A toy robot needs a hollow, box-shaped head, about 25 mm wide and 22 mm high, that carries its face and ears. Take the middle of the neck's top face as datum, with x back, y right and z up.

1. The neck ends in a flat flange, 24.8 mm in x by 24.6 mm in y and 0.2 mm thick. Its two side edges have notches 2.1 mm long and 0.35 mm deep at x ±6.
2. A round ear sits on each side, centred 10.8 mm up, with tabs 5.8 mm above and below its centre.
3. A face window is centred 13.9 mm up on the front, with tabs 6 mm to each side and 4.6 mm above and below.
4. A cap on top has tabs at x ±10.6, y ±5. All these tabs are 1.8 × 0.2 mm.
5. A raised mouth and a seam line down the back are wanted.
6. Someone may lift the whole toy by it: 0.6 N.
7. The sheet is printed flat, so no heat. 30,000 a year.

The head is a box folded down from its top, in 0.2 mm tinned DC01 steel. Four walls hanging from one top need no joined corners, so printed sheet can be used without heat.

A progressive die pierces and embosses the blank and folds the two cheeks. The front and back are then folded over a mandrel. They are 24.1 mm wide and fit between the cheeks, which are 24.2 mm apart inside.

Each cheek ends in two tabs at x ±6, and the front and back in two each at y ±6. They pass notches in the flange and bend over below it, so eight tabs carry the 0.6 N.

Without the tabs at y ±6, nothing holds the lower edges of the front and back. If the toy is lifted by these two, a pinch of 5 N at mid height, 10.4 mm below the fold, puts 52 N mm on a section of 23.3 × 0.2² / 6 = 0.155 mm³. That is about 335 MPa, where DC01 yields at 280 MPa at most, so the walls are pushed in for good. With the lower edges held too, the same pinch puts 3/16 × 5 × 21.3 = 20 N mm on the fold. That is about 130 MPa, just under the 140 MPa at which the softest DC01 yields.

The flange has notches in its side edges only. The neck's designer is asked for the same in its front and back edges, at y ±6, 2.1 mm long and 0.35 mm deep. Without them the head can't sit down on the flange.

Slots of 2.1 × 0.5 mm take the tabs of ears, window and cap. The box narrows from 24.8 mm deep at the jaw to 23.4 mm at the brow.

The mouth is a plate raised 0.3 mm. The seam is a raised strip, 2.4 × 19 mm and 0.2 mm high, so it gives the look of a lap without a real joint.

The model, in build123d:

```python
"""Head. A box folded down from its top, with open corners, a raised mouth and a seam down the nape."""

import math
from build123d import *

TIN = 0.2
FOLD_R = 0.3  # inside radius of folds in tinplate
FOLD = FOLD_R + TIN
RELIEF = 0.15  # a flange stops this far short of a corner
TAB_W, TAB_R, TAB_LAP = 1.8, 0.12, 1.1  # tab: width, bend radius, length that is bent over inside
SLOT_L, SLOT_W = 2.1, 0.5
HEAD_H, HEAD_W, JAW_D, BROW_D = 21.8, 24.6, 24.8, 23.4
HEAD_LEAN = math.degrees(math.atan((JAW_D - BROW_D) / 2 / HEAD_H))
CAP_W = 21.2
CAP_TAB_Y = 5.0
EAR_UP, EAR_LINE = 10.8, ((5.8, 0), (5.5, 3.9, 1.4), (0, 3.9))
VISOR_UP = 13.9
VISOR_L = 9.2
VISOR_TAB_Y = 6.0
MOUTH_UP, MOUTH_W, MOUTH_L, MOUTH_H = 4.4, 8.8, 3.8, 0.3  # raised plate under the visor
NAPE_W, NAPE_L, NAPE_LATCHES = 2.4, 19.0, (5.5, 16.0)  # a raised strip that looks like a lap seam down the back; heights of two open slots beside it, which take no tab


def polar(radius, angle, centre=(0, 0)):
    return (centre[0] + radius * math.cos(math.radians(angle)), centre[1] + radius * math.sin(math.radians(angle)))


UP = (Align.CENTER, Align.CENTER, Align.MIN)


def shape(*corners):
    """A closed sketch through corners (x, y) or (x, y, blend radius)."""
    with BuildSketch() as sketch:
        Polygon(*[c[:2] for c in corners], align=None)
        for x, y, *blend in corners:
            if blend:
                fillet(sketch.vertices().sort_by_distance((x, y, 0))[0], blend[0])
    return sketch.sketch


def edge(origin, onward, toward):
    """The end of a sheet: it runs on along z and bends toward y."""
    return Plane(origin, x_dir=Vector(toward).cross(Vector(onward)), z_dir=onward)


def bend(at, width, angle, radius, thick=TIN):
    """Adds a bend to the sheet's end, and gives the new end."""
    axis = Axis(at.origin + at.y_dir * math.copysign(radius + thick / 2, angle), at.x_dir * -math.copysign(1, angle))
    revolve(at * Face.make_rect(width, thick), axis, abs(angle))
    swung = lambda vector: vector.rotate(Axis((0, 0, 0), axis.direction), abs(angle))
    return Plane(axis.position + swung(at.origin - axis.position), at.x_dir, swung(at.z_dir))


def flat(at, width, length, thick=TIN, end_width=None, corner=None):
    """Adds a flat stretch to the sheet's end, and gives the new end."""
    far, blend = (end_width or width) / 2, [corner] if corner else []
    outline = shape((-width / 2, 0), (width / 2, 0), (far, length, *blend), (-far, length, *blend))
    extrude(Plane(at.origin, at.x_dir, -at.y_dir) * outline, thick / 2, both=True)
    return at.offset(length)


def beside(at, by):
    return Plane(at.origin + at.x_dir * by, at.x_dir, at.z_dir)


def tab(at, through, closed, way=1, size=(TAB_W, TAB_R, TAB_LAP), thick=TIN):
    """A tab on the sheet's end: straight as it is made, or bent over behind the sheet that it passes through."""
    width, radius, lap = size
    shank = max(through - radius, 0)
    if not closed:
        flat(at, width, shank + math.pi / 2 * (radius + thick / 2) + lap, thick)
    else:
        flat(bend(flat(at, width, shank, thick) if shank else at, width, 90 * way, radius, thick), width, lap, thick)


def slots(at, spots, thick=TIN, size=(SLOT_W, SLOT_L), sunk=TIN / 2):
    """Slots in the face at a plane, for tabs whose outer faces stand at spots (point, direction)."""
    holes = [at * Pos(*polar(-sunk, heading, point)) * Rot(Z=heading) * Face.make_rect(*size) for point, heading in spots]
    extrude(holes, -thick, mode=Mode.SUBTRACT)


def emboss(at, length, width, radius, height, thick=TIN):
    """Raises a flat top of that size from the face at a plane, with walls at 45 degrees."""
    with BuildSketch() as foot:
        if length == width == 2 * radius:
            Circle(radius + height)
        elif width == 2 * radius:
            SlotOverall(length + 2 * height, width + 2 * height)
        else:
            RectangleRounded(length + 2 * height, width + 2 * height, radius + height)
    extrude(at * foot.sketch, height, taper=45)
    extrude(at.offset(-thick) * foot.sketch, height, taper=45, mode=Mode.SUBTRACT)


def on(plane, x, y, turn=0):
    return Plane(plane.location * Pos(x, y) * Rot(Z=turn))


def leaning(half_depth, lean, way):
    """The outer face of a front (way -1) or back wall: y runs up it from z = 0."""
    return Plane((way * half_depth, 0, 0), x_dir=(0, way, 0), z_dir=(way * math.cos(math.radians(lean)), 0, math.sin(math.radians(lean))))


FACE, NAPE = (leaning(JAW_D / 2, HEAD_LEAN, way) for way in (-1, 1))
CHEEKS = [Plane((0, way * HEAD_W / 2, EAR_UP), x_dir=(-way, 0, 0), z_dir=(0, way, 0)) for way in (-1, 1)]
EAR_TABS = [(polar(EAR_LINE[0][0], a), a) for a in (90, 270)]
CAP_TABS = [((way * CAP_W / 2, y), 90 - 90 * way) for y in (-CAP_TAB_Y, CAP_TAB_Y) for way in (-1, 1)]
VISOR_TABS = [((x, way * VISOR_L / 2), 90 * way) for x in (-VISOR_TAB_Y, VISOR_TAB_Y) for way in (-1, 1)]
HEAD_TABS_X = (-6.0, 6.0)  # of the cheeks
HEAD_TABS_Y = (-6.0, 6.0)  # of the front and back, which a pinch would push in without them
HEAD_FORMS = [(on(FACE, 0, MOUTH_UP), MOUTH_W, MOUTH_L, 0.4, MOUTH_H), (on(NAPE, 0, HEAD_H / 2, 90), NAPE_L, NAPE_W, 0.4, TIN)]
closed = True
embossed = True

lean = math.radians(HEAD_LEAN)
setback = FOLD * math.tan(math.pi / 4 - lean / 2)
top_d, top_w = BROW_D - 2 * setback, HEAD_W - 2 * FOLD
with BuildPart() as part:
    with Locations((0, 0, HEAD_H - TIN)):
        Box(top_d, top_w, TIN, align=UP)
    for way in (-1, 1):
        end = bend(edge((way * top_d / 2, 0, HEAD_H - TIN / 2), (way, 0, 0), (0, 0, -1)), top_w - 2 * RELIEF, 90 - HEAD_LEAN, FOLD_R)
        end = flat(flat(end, top_w - 2 * RELIEF, 2 * TIN), HEAD_W - 2 * TIN - 0.1, HEAD_H - setback - 2 * TIN)
        for y in HEAD_TABS_Y:
            tab(beside(end, y), TIN, closed)
        end = bend(edge((0, way * top_w / 2, HEAD_H - TIN / 2), (0, way, 0), (0, 0, -1)), top_d - 2 * RELIEF, 90, FOLD_R)
        end = flat(flat(end, top_d - 2 * RELIEF, 2 * TIN), BROW_D, HEAD_H - FOLD - 2 * TIN, end_width=JAW_D)
        for x in HEAD_TABS_X:
            tab(beside(end, x), TIN, closed)
    for cheek in CHEEKS:
        slots(cheek, EAR_TABS)
    slots(on(FACE, 0, VISOR_UP), VISOR_TABS)
    slots(Plane.XY.offset(HEAD_H), CAP_TABS)
    slots(NAPE, [((NAPE_W / 2 + SLOT_W + 2 * TIN, up), 0) for up in NAPE_LATCHES], sunk=0)
    for form in HEAD_FORMS if embossed else ():
        emboss(*form)

result = part.part
```
